- Fixed axle of a ground wheel inside a rubber track. 3,200 a year.
- It sits between the two flanges of a folded beam: 3 mm thick, powder-coated, 138 mm apart inside, with a 9 mm hole each.
- An M8 × 20 flange bolt comes through each flange into the axle's end.
- Two sealed bearings, bore 15 mm and 11 mm wide, sit with their centres 54.5 mm either side of the middle. Loose spacers fill the rest. The bearings must slide on by hand.
- Worst load, on a 45 degree bank: 880 N up and 880 N sideways, both at the ground, 85 mm below the axis.
- Wet grass and mud.

The sideways load tilts the wheel: 880 × 85/109 = 686 N on each bearing, on top of 440 N. The worst bearing gives 1,126 N, and the nearer flange takes 982 N of the total. At 14.5 mm from the flange that bends the axle with 14 N·m. The thread makes it hollow there, so the section modulus is 303 mm³ and the stress 47 MPa. C45 bar carries that easily.

The axle is zinc-plated against the wet. The diameter is 14.98 mm over the zinc, a sliding fit, which suits inner rings that stand still. Zinc 5 to 8 µm thick adds 0.010 to 0.016 mm to the diameter, so the bar is turned to 14.965 mm first.

The length is 137.4 mm. Those 0.6 mm let the wheel into the coated beam, and the bolts then draw the flanges in. Each end is threaded 21 mm deep for the 17 mm of bolt that enters, and drilled 5 mm deeper for the tap.

The part in OpenSCAD (millimetres):

```openscad
// Axle.

$fn = 96;

LEAD = 0.5;
PLATE = 3;
BEAM_W = 144;
AXLE_D = 15;
AXLE_GAP = 0.6;  // lets a wheel into the coated beam; the axle's bolts draw the cheeks in
AXLE_FIT = AXLE_D - 0.02;
AXLE_L = BEAM_W - 2 * PLATE - AXLE_GAP;
AXLE_THREAD = 21;
TAP_RUN_OUT = 5;

eps = 0.01;

// A hole from the axle's upper end down.
module end_hole(r, depth) {
    translate([0, 0, AXLE_L / 2 - depth])
        cylinder(r = r, h = depth + eps);
}

module axle() {
    difference() {
        hull() {
            cylinder(d = AXLE_FIT, h = AXLE_L - 2 * LEAD, center = true);
            cylinder(d = AXLE_FIT - 2 * LEAD, h = AXLE_L, center = true);
        }
        for (end = [0, 1])
            mirror([0, 0, end]) {
                end_hole(4, AXLE_THREAD);
                end_hole(3.4, AXLE_THREAD + TAP_RUN_OUT);
            }
    }
}

axle();
```
